- Holds a sheet-metal side door of a calf feeder shut when the farmer turns a knob by a quarter turn.
- Datum: the knob's axis and the door's outer face.
- Knob's tail: 6 mm square, 2.8 long, starting 17.2 behind the face. An M4 screw with a 12 mm washer closes its end.
- Keeper on the cabinet: 3 mm plate, 44 high, centred on the axis. Its near edge is 32.5 from the axis and its inner face 17.0 behind the door's face. A return closes it off 67 from the axis.
- The door may stand 2 mm ajar when the knob is turned, and must then be drawn in.
- One part for left and right doors. Hand force only; damp barn air.
- 1,600 a year.

The cam has to catch an edge that may be 2 mm out of place, so it needs a ramp as well as reach. It is a flat bar 18 wide, laser cut from 3.04 mm 304. Its tip is 44 from the axis, which puts 11.5 behind the keeper and stays clear of the return.

Both long edges are ground at 25° down to 0.8. That gives a ramp of 2.2, and with the 0.2 of play the cam still enters with the door 2.4 ajar. With both edges bevelled, one part works for either hand of door.

The 6.2 mm square hole slips over the tail. At 3.04 the plate is thicker than the tail's 2.8, so the washer clamps the cam and not the tail's end.

The part in CadQuery (millimetres):

```python
"""Latch cam.

The origin is on the knob's axis, in the face under the washer, 20.3 behind the door's outer face.
With the door latched x points to the keeper; z points out through the door, so the bevels face the keeper.
"""

import math
import cadquery as cq

PLATE = 3.04
CAM_REACH = 44
CAM_HALF, CAM_EDGE, CAM_BEVEL = 9, 0.8, 25


def cam_blank():
    square = cq.Workplane("XY").rect(6.2, 6.2).extrude(PLATE)  # the latch's 6 mm square
    return (
        cq.Workplane("XY")
        .center((CAM_REACH - CAM_HALF) / 2, 0)
        .rect(CAM_REACH + CAM_HALF, 2 * CAM_HALF)
        .extrude(PLATE)
        .edges("|Z")
        .fillet(3)
        .cut(square)
    )


rise = CAM_HALF * math.tan(math.radians(CAM_BEVEL))
bevels = (
    cq.Workplane("YZ", origin=(-CAM_HALF, 0, 0))
    .polyline([(-CAM_HALF, 0), (CAM_HALF, 0), (CAM_HALF, CAM_EDGE), (0, CAM_EDGE + rise), (-CAM_HALF, CAM_EDGE)])
    .close()
    .extrude(CAM_REACH + CAM_HALF)
)

result = cam_blank().intersect(bevels)
```
